A filter's shaft is sealed by three braided packing rings, tightened by a gland nut. Your part passes the nut's push to the rings.

Measure from the floor of the packing bore. The bore is 22 across and plain up to 15; above that it is threaded M24 × 2, with the same 22 as its core, up to its mouth at 34. The squeezed rings fill the first 10.5. The nut's end face, 21 across with a 14.5 bore, stands at 22. A 13.9 stainless shaft turns through the middle and must not be touched.

Line pressure of 16 bar loads the part with about 365 N. When the packing is renewed, the nut comes off but the shaft stays, and the part has to come out from deep in the bore. Quantity: 1,500 a year.

Brass C360 is chosen because it will not gall a stainless shaft if the two ever touch, and it turns quickly from bar.

The length is 11.5, which fills the space between rings and nut. Of this, 4.5 sits in the plain bore and keeps the part square. The outside is 21.8, so it passes the thread's core and has 0.1 clearance in the packing bore. The 14.2 bore stays 0.15 off the shaft. Edges are broken by only 0.3, to leave little room for the braid to creep into.

Its top lies 12 below the mouth, out of reach of fingers. Two M2 holes, 4 deep on a 9 radius, take screws that pull it out.

CAD program (CadQuery, mm):

```python
"""Follower. The face that meets the rings lies on z = 0, which is 10.5 above the floor of the packing bore."""

from math import radians, tan
import cadquery as cq

FOLLOWER_D, FOLLOWER_BORE, FOLLOWER_T, FOLLOWER_EDGE = 21.8, 14.2, 11.5, 0.3
PULLER_D, PULLER_R, PULLER_TAP, PULLER_DRILL = 2, 9, 4, 6  # two screws draw the follower out for repacking
TAP_DRILL = {2: 1.6, 4: 3.3, 5: 4.2, 8: 6.8}


def blind_hole(d, depth, core, drill_depth):
    """The room of a drilled hole whose mouth is opened to d, down from z = 0."""
    return (
        cq.Workplane("XZ")
        .polyline([
            (0, 0),
            (d / 2, 0),
            (d / 2, -depth),
            (core / 2, -depth),
            (core / 2, -drill_depth),
            (0, -drill_depth - core / 2 * tan(radians(20))),
        ])
        .close()
        .revolve(360, (0, 0, 0), (0, 1, 0))
    )


def tapped_hole(d, thread_depth, drill_depth):
    return blind_hole(d, thread_depth, TAP_DRILL[d], drill_depth)


follower = (
    cq.Workplane("XY")
    .circle(FOLLOWER_D / 2)
    .circle(FOLLOWER_BORE / 2)
    .extrude(FOLLOWER_T)
    .edges("%CIRCLE")
    .chamfer(FOLLOWER_EDGE)
)

puller_hole = tapped_hole(PULLER_D, PULLER_TAP, PULLER_DRILL)
for x in (PULLER_R, -PULLER_R):
    follower = follower.cut(puller_hole.translate((x, 0, FOLLOWER_T)))

result = follower
```
